- Gives a satellite receiver a level seat on the curved canopy of a drone.
- Datum: canopy centre, x toward the tail, z up, mm. Outside of the skin: ellipsoid, half axes 221, 146 and 123; it is 1.3 thick, with a hole 32.8 across centred at (55, 0).
- Receiver: 32 across, 14 g, flat base with its own seal. A lead spigot 6 across and 5 long points down from its middle. Two M3 threads lie 4 ahead of the middle and 9 to each side, so that its compass can face only one way.
- The screws, M3 x 6, go in from inside the canopy.
- Rain must not get in round the seat.
- Yearly need: 150.

The skin falls 4.6 mm across the receiver's width, so the seat must stand through it and be cut to the curve below. That shape is easy to print in PA12 and not worth a mould for 150 a year.

The top is a flat disc 32 across at z = 121. This is level with the skin at the high edge and 4.5 mm proud at the low one, so the receiver sits as low as it can while level. The boss stands in the skin's hole with 0.4 mm a side.

Under the skin a flange 42 across and 2 thick follows the curve with a 0.2 mm glue gap; it holds the boss and seals it. The inside is hollowed to 28 mm, which leaves a 2.5 mm roof and room for a screwdriver. The roof has a 6.75 mm hole for the spigot and two 3.4 mm screw holes, off centre to match the receiver.

The part in CadQuery (millimetres):

```python
"""Cap boss."""

import functools
import math
import cadquery as cq

CLEAR = {2.5: 2.9, 3: 3.4, 4: 4.5, 5: 5.5, 6: 6.5, 12: 12.5, 16: 16.5}
PRINT_PLAY = 0.25


def polar(radius, angles):
    return [(radius * math.cos(math.radians(a)), radius * math.sin(math.radians(a))) for a in angles]


DOME = (221, 146, 123)
SKIN = 1.3
CAP_AT, CAP_D, CAP_H = (55, 0), 32, 121
CAP_SCREWS = [(-4, 9), (-4, -9)]  # off centre, so that the compass in the cap goes on one way only
BOSS_ROOF = 2.5
FRAME_GAP = 0.2
FRAME_T = 2
BOND_FLANGE = 7


def oval(at, a, b):
    """An ellipse as one smooth closed curve, for lofts."""
    points = [cq.Vector(at, x * a, y * b) for x, y in polar(1, range(0, 360, 15))]
    edge = cq.Edge.makeSpline(points, periodic=True, parameters=list(range(len(points) + 1)))
    return cq.Wire.assembleEdges([edge])


@functools.cache
def dome(inset=0):
    """The canopy's egg, solid."""
    a, b, c = (half - inset for half in DOME)
    ovals = [oval(a * along, b * across, c * across) for across, along in polar(1, range(-85, 86, 10))]
    return cq.Workplane(obj=cq.Solid.makeLoft(ovals))


def bond_flange(at, d, top, height):
    """A flange for the bond, cut to the skin's inside."""
    return (
        cq.Workplane("XY", origin=(*at, top))
        .circle(d / 2 + BOND_FLANGE)
        .extrude(height + 8, both=True)
        .cut(dome(SKIN + FRAME_GAP + FRAME_T))
        .intersect(dome(SKIN + FRAME_GAP))
    )


def antenna_boss(at, d, top, height, roof):
    """Stands through the skin, and gives an upright antenna a flat seat."""
    seat = cq.Workplane("XY", origin=(*at, top))
    under_roof = cq.Workplane("XY", origin=(*at, top - roof))
    return (
        cq.Workplane("XY", origin=(*at, top))
        .circle(d / 2)
        .extrude(-height)
        .union(bond_flange(at, d - 2 * FRAME_T, top, height))
        .copyWorkplane(seat)
        .circle((CLEAR[6] + PRINT_PLAY) / 2)
        .cutBlind(-height)
        .copyWorkplane(under_roof)
        .circle(d / 2 - FRAME_T)
        .cutBlind(-height)
    )


CAP_SEAT = cq.Workplane("XY", origin=(*CAP_AT, CAP_H))

result = (
    antenna_boss(CAP_AT, CAP_D, CAP_H, 9, BOSS_ROOF)
    .copyWorkplane(CAP_SEAT)
    .pushPoints(CAP_SCREWS)
    .circle(CLEAR[3] / 2)
    .cutBlind(-BOSS_ROOF)
)
```
